Design the metal centre of a 160 mm drive wheel for an indoor delivery robot. A gearbox reaches into the wheel from one side and drives it.

All distances run outward from the gearbox's mounting face.
- Output face at 39 mm, with a 64 mm spigot that stands 10 mm proud and six M5 threads on an 80 mm circle.
- From 14 mm out to that face, the gearbox measures up to 94 mm across. Its fixing screws end at 12 mm, within a radius of 60.3 mm.
- A rubber tyre is bonded to the outside, on a seat 146 mm in diameter from 14 to 52 mm.
- Nothing may stand out beyond 52 mm, screw heads included.
- Load: 300 N on the tyre, 19 N m peak torque.
- The tyre must run true with the spigot. Floors may be damp.

Quantity: 400 a year.

The gearbox fills the middle, so the hub is a ring with a web near its outer side. I turn it from heavy-wall aluminium tube, which leaves less to bore out, and anodise it black.

The web is 7 mm thick and bolts to the output face through six 5.5 mm holes. At 19 N m each screw position carries only 79 N. The web's outer face lies 6 mm below the rim's edge, so 5 mm screw heads stay inside the wheel.

The rim is 11 mm thick, with a 124 mm recess on both sides. Inboard, that clears the gearbox. Sloping shoulders join rim and web.

The 64 mm bore and the bolted face are turned in one chucking. The tyre mould then centres on that bore, so the tread runs true with the gearbox. A 0.5 mm lead-in helps the hub onto the spigot.

The part in OpenSCAD (millimetres):

```openscad
// Wheel hub.

$fn = 180;
eps = 0.01;

CLEAR = 5.5;  // M5 clearance holes, ISO 273 medium
LEAD_IN = 0.5;
WHEEL_D = 160;
WHEEL_W = 38;
WHEEL_IN = 14;
TREAD = 7;
WEB_IN = 39;
WEB_T = 7;
HUB_ROOM = 100;
HUB_RECESS = 124;
SPIGOT_D = 64;
WHEEL_PCD = 80;
HUB_D = WHEEL_D - 2 * TREAD;
HUB_SLOPE = 6;

outer = WHEEL_IN + WHEEL_W;

module hub() {
    difference() {
        rotate_extrude()
            polygon([
                [HUB_RECESS / 2, WHEEL_IN],
                [HUB_D / 2, WHEEL_IN],
                [HUB_D / 2, outer],
                [HUB_RECESS / 2, outer],
                [HUB_RECESS / 2 - HUB_SLOPE, WEB_IN + WEB_T],
                [SPIGOT_D / 2, WEB_IN + WEB_T],
                [SPIGOT_D / 2, WEB_IN + LEAD_IN],
                [SPIGOT_D / 2 + LEAD_IN, WEB_IN],
                [HUB_ROOM / 2, WEB_IN],
                [HUB_RECESS / 2, WEB_IN - HUB_SLOPE]
            ]);
        for (i = [0:5])
            rotate([0, 0, i * 60])
                translate([WHEEL_PCD / 2, 0, WEB_IN - eps])
                    cylinder(d = CLEAR, h = WEB_T + 2 * eps);
    }
}

hub();
```
